- Right half of the insulating case round a live brass bar, 550 V DC, on a mounting rail inside a solar box. A left half closes it at the plane z = 0.
- Datum: the rail's front face (y = 0, y outward) and its middle line (x = 0, x up).
- Rail: EN 60715, 35 mm wide, lips 1 mm thick. It must snap on, and come off with a screwdriver. Modules follow at 17.8 mm.
- Bar: 12.7 mm thick, x = -18.5 to 29, front at y = 42. Its back is at y = 16.6 above x = 1.5, and steps forward to 24.5 and 32 below that, every 10 mm.
- Six 6 mm leads enter from below at y = 21.3, 28.8 and 36.3, in pairs. One thick link enters from above at y = 29.
- All screws are tightened from the front. A cover then clips on at both ends, under edges at y = 41.
- Air to the rail: 8 mm or more. 20,000 a year.

Split down the middle, the case can be moulded with its pockets open along one pull and closed round the bar afterwards. PA6 V0 suits it because the rail catch has to bend and the case must not feed a fire.

The half is 8.8 mm deep with 1.5 mm walls. Ribs form a bed at y = 16.6, which keeps the bar that far from the rail. The bed also takes the push of the screwdriver. End stops and two bridges in front shut the bar in, and pads centre it with 0.1 mm of play.

The front is open over the screws. Both ends are open below y = 41, for the wires and for the cover's barbs.

A fixed hook takes the rail's upper lip. The lower catch is a 1.5 mm arm that bends 1.2 mm over 15.2 mm: 1.5 x 1.5 x 1.2 / 15.2² = 1.2% strain. A grooved tab below the case takes the screwdriver. Three spigots line up the other half and sleeve the rivets across the seam.

The part in CadQuery (millimetres):

```python
"""Block shell."""

import math

import cadquery as cq

IN = 25.4
HALF, SKIN, TAPER = 8.8, 1.5, 0.6  # a half case, its wall and its draft
ROOM = HALF - SKIN
RECESS, HOOK_REACH, LIP_SLOT, CATCH_ROOT, BACK_FACE = 17.65, 16.3, 1.2, 14, -4.3  # foot for the EN 60715 rail
CATCH_BACK, CATCH_SLIT = -RECESS - SKIN, 1.5  # the slit's far wall stops the pried catch
PRY_AT, PRY_W = 2.5, 1.6  # the groove for a screwdriver lies so far past the case's end
BOSS_D, RIVET_GRIP = 6.4, 15
SPIGOT_D, SPIGOT_L = 4.2, 5  # spigots line the lid up, and sleeve the rivets across the seam
BLOCK_END = 37.5
BLOCK_TOP = 48
LINTEL = 41
BLOCK_FRONT = [(BLOCK_END, BLOCK_TOP), (-BLOCK_END, BLOCK_TOP)]
BLOCK_RIVETS = [(-33.8, 3.7), (33.8, 7), (-33.8, 44.3)]  # 9 or more from the bar
BAR_W, BAR_H, BAR_TOP, BAR_END = IN / 2, IN, 42, 29
BAR_BACK = BAR_TOP - BAR_H
STEPS = [(-18.5 + 10 * i, 36.3 - 7.5 * i) for i in range(3)]  # riser and height of each pair of ways: deeper pairs pass behind the nearer screws
MAIN_AT = 29


def span(x0, x1, y0, y1):
    """The corners of a rectangle between its edges."""
    return [(x0, y0), (x1, y0), (x1, y1), (x0, y1)]


def din_foot(end):
    """The back of a device for an EN 60715 rail: a fixed hook above; below, a sprung catch with its prying tab."""
    groove, tab = -end - PRY_AT, BACK_FACE + SKIN
    catch = [(CATCH_BACK - CATCH_SLIT, CATCH_ROOT), (CATCH_BACK, CATCH_ROOT), (CATCH_BACK, tab),
             (groove + SKIN, tab), (groove + SKIN, 0), (groove, 0), (groove, tab), (groove - PRY_W, tab), (groove - PRY_W, 0),
             (groove - PRY_W - SKIN, 0), (groove - PRY_W - SKIN, BACK_FACE), (-RECESS - 0.5, BACK_FACE),
             (-HOOK_REACH, -LIP_SLOT - 0.6), (-HOOK_REACH, -LIP_SLOT), (-RECESS, -LIP_SLOT),
             (-RECESS, CATCH_ROOT), (CATCH_SLIT - RECESS, CATCH_ROOT), (CATCH_SLIT - RECESS, 0)]
    return [(-end, 0), (CATCH_BACK - CATCH_SLIT, 0), *catch, (RECESS, 0), (RECESS, -LIP_SLOT),
            (HOOK_REACH, -LIP_SLOT), (HOOK_REACH, -LIP_SLOT - 1), (RECESS + 0.5, BACK_FACE), (end, BACK_FACE)]


def tray(front, end):
    """Half a device's case with its foot, open to z = 0."""
    low, high = CATCH_BACK - CATCH_SLIT, CATCH_SLIT - RECESS
    case = cq.Workplane("XY").polyline(din_foot(end) + front).close().extrude(HALF, taper=TAPER)
    room = (
        cq.Workplane("XY")
        .polyline([(-end, 0), (low, 0), (low, CATCH_ROOT), (high, CATCH_ROOT), (high, 0),
                   (RECESS + 0.5, 0), (RECESS + 0.5, BACK_FACE), (end, BACK_FACE), *front])
        .close()
        .offset2D(-SKIN, "intersection")
        .extrude(ROOM, taper=TAPER)
    )
    return case.cut(room)


def cones(rivets, r0, r1, z0, z1):
    """A cone at each rivet, of radius r0 at z0 and r1 at z1."""
    cone = cq.Solid.makeCone(r0, r1, z1 - z0, cq.Vector(0, 0, z0))
    return cq.Workplane("XY").pushPoints(rivets).eachpoint(lambda loc: cone.moved(loc))


def rivet_holes(body, rivets):
    heads = cq.Workplane("XY", origin=(0, 0, RIVET_GRIP / 2)).pushPoints(rivets).circle(1.9).extrude(HALF)
    return body.cut(heads).cut(cones(rivets, 1.2, 1.05, -SPIGOT_L, RIVET_GRIP / 2))


def rivet_bosses(body, rivets):
    """Bosses in the open part, with spigots."""
    body = body.union(cones(rivets, BOSS_D / 2 - 0.1, BOSS_D / 2, 0, HALF))
    body = body.union(cones(rivets, SPIGOT_D / 2 - 0.1, SPIGOT_D / 2, -SPIGOT_L, 0))
    return rivet_holes(body, rivets)


foot = STEPS[-1][0]


def ribs(t):
    """Outlines of the bed with its end stops, and of the bridges that shut the bar in, drawn in by t."""
    left, right = foot - SKIN - 0.2 + t, BAR_END + SKIN + 0.2 - t
    return [
        [(left, BAR_BACK - 2 + t), (right, BAR_BACK - 2 + t),
         (right, MAIN_AT - 6 - t), (BAR_END + 0.2 + t, MAIN_AT - 6 - t),
         (BAR_END + 0.2 + t, BAR_BACK - t), (foot - 0.2 - t, BAR_BACK - t),
         (foot - 0.2 - t, BAR_BACK + 1.2 - t), (left, BAR_BACK + 1.2 - t)],
        span(9.5 + t, 9.5 + SKIN - t, BAR_TOP + 0.1 + t, BAR_TOP + 4 - t),
        span(BAR_END - 1.2 + t, BAR_END + 0.6 - t, BAR_TOP + 0.1 + t, BLOCK_TOP - 0.5 - t),
    ]


half = tray(BLOCK_FRONT, BLOCK_END)

# open to the front, and to the wires at both ends
for opening in (
    span(SKIN - BLOCK_END, BAR_END, BLOCK_TOP - 2, BLOCK_TOP + 1),
    span(-BLOCK_END - 1, 2 - BLOCK_END, BAR_BACK, LINTEL),
    span(BLOCK_END - 2, BLOCK_END + 1, MAIN_AT - 6, LINTEL),
):
    half = half.cut(cq.Workplane("XY").polyline(opening).close().extrude(ROOM))

# bed, end stops and bridges that shut the bar in
for edge, root in zip(ribs(ROOM * math.tan(math.radians(TAPER))), ribs(0)):
    half = half.union(
        cq.Workplane("XY").polyline(edge).close()
        .workplane(offset=ROOM).polyline(root).close()
        .loft()
    )

pads = (
    cq.Workplane("XY", origin=(0, 0, ROOM))
    .pushPoints([(x, BAR_BACK + 4) for x in (5, 25)] + [(STEPS[0][0] + 4, STEPS[0][1])])
    .rect(SKIN, 10)
    .extrude(-(ROOM - BAR_W / 2 - 0.1))
)
half = half.union(pads)

result = rivet_bosses(half, BLOCK_RIVETS)
```
